- Forearm cuff of a child's wrist-driven prosthetic hand. It carries the hinged palm and anchors the finger cords.
- Datum: wrist axis, X toward the fingers, Z up.
- Limb: 45 mm wide at the wrist, 55 mm at X −80. Foam inside: 3 mm under the roof, 2 mm at the pivots.
- Palm ears: inner faces 33.1 mm each side of centre, swinging 45°. Each pivot pin has an 8.7 mm shank and an 11.5 × 6 × 1.4 mm head that mustn't turn.
- Cord box: X −61 to −29, underside at Z 18.2, slid on from behind. Its groove is 10.7 mm wide at the mouth, 13.4 inside, 2.4 deep. Cords pull it forward with up to 320 N, when a closed finger is knocked.
- Box clip: two prongs, 5.6 mm across and 16 long, entering at X −61, Z 18; barbs 7 mm across at X −48, released from below.
- Two straps, 25 × 1.5 mm.
- Lukewarm washing, up to 40 °C. 40 a year.

The cuff has to fit one child's arm, so I print it in PLA, in its final arched shape. It stands on its rear edge, which keeps the dovetail's flanks upright and free of supports. The price is that the ears' load crosses the layers. The wall is therefore 2.5 mm at the rear and thickens to 5.3 at the front of the wings, and the piece is solid.

The ears are 5.6 mm thick, which leaves 0.3 mm to the palm's. Slots in their inner faces key the pin heads. The crown ends 14 mm behind the axis, so that the wrist can bend.

A dovetail 10 mm wide at its neck and 13 at its head carries the box. A lip in front rises 2.8 mm above the box's underside and takes the cords' pull. The clip's channel is cut into the dovetail, with a window below for tweezers.

Strap slots are 28.5 mm long, in a raised rim. Edges on the skin are bevelled by 0.8 mm.

CAD program (FreeCAD, mm):

```python
"""Gauntlet."""

import math

import FreeCAD as App
import Part
from FreeCAD import Vector

PLAY = 0.3  # pivot pins on their diameter, and the gap between each ear and the palm's
SEAT = 0.2  # on each side of keyed heads and of the dovetail
LEAD_IN = 0.4
FAR = 30  # reach of a cut that runs out of a piece
HEAD_T = 1.4
WRIST_HOLE, WRIST_FLATS, WRIST_HEAD = 9, 6, 11.5
EAR_IN = 33.1
CUFF_WALL, CUFF_TOP, CUFF_CROWN = 2.5, 16.5, 50
CUFF_ENDS = [(-1, 32.6, 11.5, -9.9, 5.3), (-83, 33, 22.5, -18, CUFF_WALL)]
CUFF_BROW, CUFF_NECK = -14, 7  # front edge of the crown, and the height at which it leaves the ears
CUFF_CORNER, CUFF_NECK_R = 5, 1.2
CUFF_EAR_R, CUFF_EAR_T = 9.5, 5.6
SKIN_EDGE = 0.8  # taken off the edges that lie on the limb
PANEL_HALF, PANEL_RISE = (15, 17), 0.7
STRAPS = [(-32, -29), (-63.5, -36)]  # x, lowest z under the forearm
STRAP_SLOT, SLOT_Z = (28.5, 3.4), (-3, -10)  # the slots' line at the gauntlet's two ends
RIM_W, RIM_RISE = 9.6, 1.2
RAIL_TOP, RAIL_W, RAIL_SET_IN = 18, 9, 3
STOP_LIP_HALF, STOP_LIP_TOP = (10, 13), (21, 19.5)
DOVETAIL_NECK, DOVETAIL_W, DOVETAIL_H = 10, 13, 2.4
BOX_FRONT = -29
BOX_L = 32
BOX_REAR = BOX_FRONT - BOX_L
PRONG_L = 16
PRONG_NOSE = 3
PRONG_SPAN = 5.6
PRONG_BARB = 0.5
CUFF_EAR_IN = EAR_IN - PLAY - CUFF_EAR_T


def polygon(points):
    """A closed wire through the points."""
    points = [Vector(*p) for p in points]
    return Part.makePolygon(points + points[:1])


def arch(x, half, top, corner, crown, foot):
    """Upright sides, two corner arcs and a crown arc."""
    a = math.asin((half - corner) / (crown - corner))
    spring = top - crown + (crown - corner) * math.cos(a)
    y, z = crown * math.sin(a), top - crown + crown * math.cos(a)
    middle = (a + math.pi / 2) / 2
    my, mz = half - corner + corner * math.sin(middle), spring + corner * math.cos(middle)
    return Part.Wire([
        Part.LineSegment(Vector(x, -half, spring), Vector(x, -half, foot)).toShape(),
        Part.LineSegment(Vector(x, -half, foot), Vector(x, half, foot)).toShape(),
        Part.LineSegment(Vector(x, half, foot), Vector(x, half, spring)).toShape(),
        Part.Arc(Vector(x, half, spring), Vector(x, my, mz), Vector(x, y, z)).toShape(),
        Part.Arc(Vector(x, y, z), Vector(x, 0, top), Vector(x, -y, z)).toShape(),
        Part.Arc(Vector(x, -y, z), Vector(x, -my, mz), Vector(x, -half, spring)).toShape(),
    ])


def cuff_at(x):
    """The gauntlet's half width, its lower edge, the height of its strap slots and the thickness of its wing."""
    (x0, half0, _, low0, wing0), (x1, half1, _, low1, wing1) = CUFF_ENDS
    t = (x - x0) / (x1 - x0)
    return [a + t * (b - a) for a, b in ((half0, half1), (low0, low1), SLOT_Z, (wing0, wing1))]


def cuff_room(x, grow=0):
    """The room for the forearm in section."""
    (x0, _, corner0, _, _), (x1, _, corner1, _, _) = CUFF_ENDS
    (half, low, _, wing), wall = cuff_at(x), CUFF_WALL - grow
    corner = corner0 + (corner1 - corner0) * (x - x0) / (x1 - x0)
    return arch(x, half - wing + grow, CUFF_TOP - wall, corner - wall, CUFF_CROWN - wall, low - 1)


def wing_plane(x, side):
    """On the outside of a wing, along the line of its strap slots."""
    a, b = (Vector(at, side * cuff_at(at)[0], cuff_at(at)[2]) for at in (x, x + 1))
    along = b - a
    out = Vector(0, 0, side).cross(along)
    return App.Placement(a, App.Rotation(along, out.cross(along), out))


def slot(length, width, z):
    """A slot's outline, by its overall length."""
    r = width / 2
    c = length / 2 - r
    return Part.Wire([
        Part.LineSegment(Vector(-c, -r, z), Vector(c, -r, z)).toShape(),
        Part.Arc(Vector(c, -r, z), Vector(c + r, 0, z), Vector(c, r, z)).toShape(),
        Part.LineSegment(Vector(c, r, z), Vector(-c, r, z)).toShape(),
        Part.Arc(Vector(-c, r, z), Vector(-c - r, 0, z), Vector(-c, -r, z)).toShape(),
    ])


def prong_outline(grow=0):
    """The clip's two prongs with their barbs, seen from above."""
    half, catch = PRONG_SPAN / 2 + grow, PRONG_L - PRONG_NOSE - grow
    side = [(-1, half), (catch, half), (catch, half + SEAT + PRONG_BARB), (catch + 0.6, half + SEAT + PRONG_BARB), (PRONG_L + grow, half - SEAT)]
    return Part.Face(polygon([(x, -y, 0) for x, y in side] + [(x, y, 0) for x, y in side[::-1]]))


front, rear = CUFF_ENDS[0][0], CUFF_ENDS[1][0]
slots_middle = sum(x for x, _ in STRAPS) / len(STRAPS)
cuff = Part.makeLoft([arch(x, half, CUFF_TOP, corner, CUFF_CROWN, low) for x, half, corner, low, _ in CUFF_ENDS], True, True)

# the thicker middle panel, whose edges show as two creases
sections = []
for x, half in zip((front, rear), PANEL_HALF):
    edge = CUFF_TOP - CUFF_CROWN + math.sqrt(CUFF_CROWN**2 - half**2)
    right, left = Vector(x, half, edge + PANEL_RISE), Vector(x, -half, edge + PANEL_RISE)
    low_left, low_right = Vector(x, -half - 1.5, edge - 1.5), Vector(x, half + 1.5, edge - 1.5)
    sections.append(Part.Wire([
        Part.Arc(right, Vector(x, 0, CUFF_TOP + PANEL_RISE), left).toShape(),
        Part.LineSegment(left, low_left).toShape(),
        Part.LineSegment(low_left, low_right).toShape(),
        Part.LineSegment(low_right, right).toShape(),
    ]))
panel = Part.makeLoft(sections, True, True)

# rail, dovetail, and the lip that the tendons draw the box against
rail_h = RAIL_TOP - CUFF_TOP + 1
sections = []
for inset, z in ((0, CUFF_TOP - 1), (rail_h, RAIL_TOP)):
    x0, x1 = rear + RAIL_SET_IN + inset, BOX_REAR + RAIL_SET_IN - inset
    y = RAIL_W / 2 + rail_h - inset
    sections.append(polygon([(x0, -y, z), (x1, -y, z), (x1, y, z), (x0, y, z)]))
rail = Part.makeLoft(sections, True, True)

neck, head, top = DOVETAIL_NECK / 2, DOVETAIL_W / 2, RAIL_TOP + DOVETAIL_H
outline = [(-neck, CUFF_TOP - 1), (neck, CUFF_TOP - 1), (neck, RAIL_TOP), (head, top - LEAD_IN), (head, top),
           (-head, top), (-head, top - LEAD_IN), (-neck, RAIL_TOP)]
dovetail = Part.Face(polygon([(BOX_REAR, y, z) for y, z in outline])).extrude(Vector(BOX_L, 0, 0))

stop_lip = Part.makeLoft([arch(x, half, top, 2, CUFF_CROWN, CUFF_TOP - 5)
                          for x, half, top in zip((BOX_FRONT, CUFF_BROW - LEAD_IN), STOP_LIP_HALF, STOP_LIP_TOP)], True, True)
for piece in (panel, rail, dovetail, stop_lip):
    cuff = cuff.fuse(piece).removeSplitter()

# room for the forearm; the wings thicken toward the ears, whose load crosses the layers
cuff = cuff.cut(Part.makeLoft([cuff_room(x) for x in (front, rear)], True, True)).removeSplitter()

# round rear corners, and no sharp edge on the skin
cuff = cuff.makeFillet(CUFF_CORNER, [e for e in cuff.Edges if e.CenterOfMass.z < CUFF_ENDS[1][3] + 0.01])
hem = [e for e in cuff.Edges
       if e.CenterOfMass.x < front - 1 and (e.CenterOfMass.x < rear + 0.1 or e.CenterOfMass.z < CUFF_ENDS[0][3])
       and max(e.BoundBox.XLength, e.BoundBox.ZLength) > 0.01]
cuff = cuff.makeChamfer(SKIN_EDGE, hem)

# the clip's channel, and a window under the liner through which tweezers pinch its barbs
channel = prong_outline(SEAT).extrude(Vector(0, 0, DOVETAIL_H))
channel.translate(Vector(BOX_REAR, 0, RAIL_TOP))
cuff = cuff.cut(channel)
half, catch = PRONG_SPAN / 2 + PRONG_BARB + 2 * SEAT, -PRONG_NOSE - SEAT
window = Part.Face(polygon([(catch, -half, 0), (0, -half, 0), (half, 0, 0), (0, half, 0), (catch, half, 0)])).extrude(Vector(0, 0, FAR))
window.translate(Vector(BOX_REAR + PRONG_L, 0, 0))
cuff = cuff.cut(window)

# the crown ends behind the wrist; ahead of it nothing stands in past the ears' faces, and the edge is bevelled toward the skin
opening = Part.makeBox(-CUFF_BROW, 4 * FAR, FAR, Vector(CUFF_BROW, -2 * FAR, CUFF_NECK))
opening = opening.fuse(Part.makeBox(-CUFF_BROW, 2 * CUFF_EAR_IN, FAR, Vector(CUFF_BROW, -CUFF_EAR_IN, CUFF_NECK - FAR))).removeSplitter()
opening = opening.makeFillet(CUFF_NECK_R, [e for e in opening.Edges
                                           if abs(abs(e.CenterOfMass.y) - CUFF_EAR_IN) < 0.01 and abs(e.CenterOfMass.z - CUFF_NECK) < 0.01])
cuff = cuff.cut(opening)
bevel = Part.makeLoft([cuff_room(CUFF_BROW - SKIN_EDGE + grow, grow) for grow in (-SKIN_EDGE, SKIN_EDGE)], True, True)
bevel = bevel.common(Part.makeBox(2 * FAR, 2 * CUFF_EAR_IN, 2 * FAR, Vector(-FAR, -CUFF_EAR_IN, -FAR)))
cuff = cuff.cut(bevel).removeSplitter()

# strap slots in a raised rim
rim_l = STRAPS[0][0] - STRAPS[1][0] + STRAP_SLOT[0] + RIM_W - STRAP_SLOT[1]
draft = (RIM_RISE + 1) * math.tan(math.radians(15))
for side in (1, -1):
    rim = Part.makeLoft([slot(rim_l, RIM_W, -1), slot(rim_l - 2 * draft, RIM_W - 2 * draft, RIM_RISE)], True, True)
    rim.Placement = wing_plane(slots_middle, side)
    cuff = cuff.fuse(rim).removeSplitter()
    for x, _ in STRAPS:
        strap = Part.Face(slot(*STRAP_SLOT, -2 * CUFF_WALL)).extrude(Vector(0, 0, 4 * CUFF_WALL))
        strap.Placement = wing_plane(x, side)
        cuff = cuff.cut(strap)

# ears, keyed for the heads of the wrist pins
along_y = Vector(0, 1, 0)
ear = Part.makeCone(CUFF_EAR_R - SKIN_EDGE, CUFF_EAR_R, SKIN_EDGE, Vector(0, CUFF_EAR_IN, 0), along_y)
ear = ear.fuse(Part.makeCylinder(CUFF_EAR_R, CUFF_EAR_T - SKIN_EDGE, Vector(0, CUFF_EAR_IN + SKIN_EDGE, 0), along_y))
key_l, key_w = WRIST_HEAD + 2 * SEAT, WRIST_FLATS + 2 * SEAT
key = Part.makeBox(key_l, 2 * HEAD_T, key_w, Vector(-key_l / 2, CUFF_EAR_IN - HEAD_T, -key_w / 2))
hole = Part.makeCylinder(WRIST_HOLE / 2, CUFF_EAR_T, Vector(0, CUFF_EAR_IN + HEAD_T, 0), along_y)
for angle in (0, 180):
    ear_here, key_here, hole_here = (s.rotated(Vector(0, 0, 0), Vector(0, 0, 1), angle) for s in (ear, key, hole))
    cuff = cuff.fuse(ear_here).removeSplitter()
    cuff = cuff.cut(key_here).cut(hole_here)

result = cuff.removeSplitter()
Part.show(result)
```
